- Carries a robot arm on its pedestal and houses the first joint's drive. Datum: pedestal face and centre.
- Pedestal: four M10 screws on a 100 mm square, with 20 mm washers; 5 mm pins at (−56, −42) and (42, 56).
- On top, at 128 mm: a ring of 94 mm bore and 110 mm outside, held by 16 M4 screws on a 100 mm circle that enter by 8 mm.
- The drive hangs inside: 94 mm across down to 94 mm above the pedestal, then at most 74 mm down to 25 mm. Its 74 mm board is changed from below.
- Underneath: a cover, 120 × 2.5 mm, with an O-ring and four M3 screws on a 111 mm circle.
- Side, toward +Y: M20 × 1.5 connector, 30 mm up, sealing on a flat 60 mm from the centre. An M4 earth screw inside.
- Loads: 350 N m overturning, 333 N m about the vertical. Coolant mist.
- 300 a year.

The foot must be a stiff pot, open to the drive above and to the fitter below. Milled from solid it would be mostly chips, so it is sand-cast in A356 and machined: the sole first, then the drive's seat from it.

It tapers from 130 mm square at the sole to 109 mm at the top. The overturning moment pulls each of two screws with 350 / (2 × 0.115) = 1.5 kN, which a 15 mm plate under the washers takes. Scallops of 16.5 mm radius at the corners give washer and key their room.

The core leaves a room of 98 to 102 mm, and walls that thin to about 6 mm below the top. There a 94 mm land centres the drive, and the 16 threads are cut 9.2 mm deep.

A rib near the sole carries the earth screw. Its 78 mm throat lets the 74 mm board through. The cover is sunk 3 mm, so the sole alone meets the pedestal, and its O-ring lies in a groove with two walls.

CAD program (CadQuery, mm):

```python
"""Foot."""

import math
import cadquery as cq

PITCH = {3: 0.5, 4: 0.7}
CLEAR = {10: 11}
BREAK = 0.3  # the chamfer on cut edges that a hand meets
DRILL_POINT = 140
CASE, RING_PCD, RING_SEAT, RING_SCREW, RING_COUNT, RING_M = 94, 100, 42, 50, 16, 4
FOOT_ROWS = [(0, 130, 25), (16, 128.8, 25), (40, 124.5, 29), (64, 118, 38), (88, 112.4, 48), (108, 109.8, 53.4), (128, 109, 54)]  # height, width, corner radius
FOOT_TOP, FOOT_PLATE, FOOT_HOLES = 128, 15, 100
FOOT_DOWELS = [(-56, -42), (42, 56)]
SCALLOP_R, SCALLOP_AT, BOLT_SEAT = 16.5, 108, 21
FOOT_BORE, FOOT_MOUTH, FOOT_RIB, FOOT_THROAT, EARTH_PCD = 102, 99, (10, 18), 78, 89
COVER_D = 120
COVER_PCD = 111
COVER_SUNK = 3
COVER_GLAND = (102, 106)
INLET_Z, INLET_FACE, INLET_THREAD, INLET_SEAT = 30, 60, 20, 36
LAND = 13  # the height of the drive's seat, as cored
CORD = 1.5  # O-rings, squeezed by a fifth
GLAND_DEPTH = 0.8 * CORD


def round_body(*corners):
    """A body of revolution about Z through corners (diameter, z)."""
    return (
        cq.Workplane("XZ")
        .polyline([(d / 2, z) for d, z in corners])
        .close()
        .revolve(360, (0, 0, 0), (0, 1, 0))
    )


def point(d):
    return d / 2 / math.tan(math.radians(DRILL_POINT / 2))


def blind(d, depth):
    return round_body((0, 0), (d, 0), (d, -depth), (0, -depth - point(d)))


def tapped(m, depth):
    """Blind threads, with the tap drill two pitches deeper."""
    core, floor = m - PITCH[m], -depth - 2 * PITCH[m]
    return round_body((0, 0), (m, 0), (m, -depth), (core, -depth), (core, floor), (0, floor - point(core)))


def spread(places, tool):
    """The tool at each of the places."""
    return places.eachpoint(lambda loc: tool.val().moved(loc), True)


def rounded_square(z, wide, corner):
    """The outline of a square with round corners, at height z."""
    face = cq.Face.makePlane(wide, wide)
    face = face.fillet2D(corner, face.Vertices()).clean()
    return face.moved(cq.Location((0, 0, z))).outerWire()


# skin
skin = cq.Solid.makeLoft([rounded_square(*row) for row in FOOT_ROWS])
scallop = round_body(
    (0, FOOT_PLATE + 1.5), (2 * SCALLOP_R, FOOT_PLATE + 1.5), (2 * SCALLOP_R + 4.6, FOOT_TOP), (0, FOOT_TOP)
)
foot = cq.Workplane(obj=skin).cut(
    spread(cq.Workplane().rarray(SCALLOP_AT, SCALLOP_AT, 2, 2), scallop)
)
foot = foot.faces("<Z").edges().chamfer(BREAK)
foot = foot.faces(">Z").edges().chamfer(BREAK)

# cover recess, rib and room, as cored
room = round_body(
    (0, 0),
    (COVER_D + 1 + 2 * BREAK, 0),
    (COVER_D + 1, BREAK),
    (COVER_D + 1, COVER_SUNK),
    (FOOT_MOUTH, COVER_SUNK),
    (FOOT_MOUTH, FOOT_RIB[0]),
    (FOOT_THROAT, FOOT_RIB[0]),
    (FOOT_THROAT, FOOT_RIB[1]),
    (FOOT_BORE, FOOT_RIB[1]),
    (CASE + 4, FOOT_TOP - LAND - 4),
    (CASE - 4, FOOT_TOP - LAND),
    (0, FOOT_TOP - LAND),
)
gland = (
    cq.Workplane(origin=(0, 0, COVER_SUNK))
    .circle(COVER_GLAND[1] / 2)
    .circle(COVER_GLAND[0] / 2)
    .extrude(GLAND_DEPTH)
)
foot = foot.cut(room).cut(gland)

# cartridge seat
seat = round_body((0, 0), (CASE + 1, 0), (CASE, -0.5), (CASE, -LAND - 3), (0, -LAND - 3))
ring_screws = spread(
    cq.Workplane(origin=(0, 0, FOOT_TOP)).polarArray(RING_PCD / 2, 0, 360, RING_COUNT),
    tapped(RING_M, RING_SCREW + 1.2 - RING_SEAT),
)
foot = foot.cut(seat.translate((0, 0, FOOT_TOP))).cut(ring_screws)

# earth screw
earth_angle = math.radians(135)
earth = (
    cq.Workplane(origin=(0, 0, FOOT_RIB[0]))
    .moveTo(EARTH_PCD / 2 * math.cos(earth_angle), EARTH_PCD / 2 * math.sin(earth_angle))
    .circle(4 / 2)
    .extrude(FOOT_RIB[1] - FOOT_RIB[0])
)
foot = foot.cut(earth)

# bolts
bolt = round_body(
    (0, 2), (BOLT_SEAT, 2), (BOLT_SEAT, 0), (CLEAR[10], 0), (CLEAR[10], -FOOT_PLATE), (0, -FOOT_PLATE)
)
foot = foot.cut(
    spread(cq.Workplane(origin=(0, 0, FOOT_PLATE)).rarray(FOOT_HOLES, FOOT_HOLES, 2, 2), bolt)
)

# dowels and cover screws, from below
dowel = blind(5, 8).rotate((0, 0, 0), (1, 0, 0), 180)
cover_screw = tapped(3, 7).rotate((0, 0, 0), (1, 0, 0), 180)
foot = foot.cut(spread(cq.Workplane().pushPoints(FOOT_DOWELS), dowel)).cut(
    spread(cq.Workplane(origin=(0, 0, COVER_SUNK)).polarArray(COVER_PCD / 2, 22.5, 360, 4), cover_screw)
)

# inlet
inlet = cq.Workplane("XZ", origin=(0, INLET_FACE, INLET_Z))
foot = foot.cut(inlet.circle(INLET_SEAT / 2).extrude(-8)).cut(
    cq.Workplane("XZ", origin=(0, INLET_FACE, INLET_Z)).circle(INLET_THREAD / 2).extrude(14)
)

result = foot
```
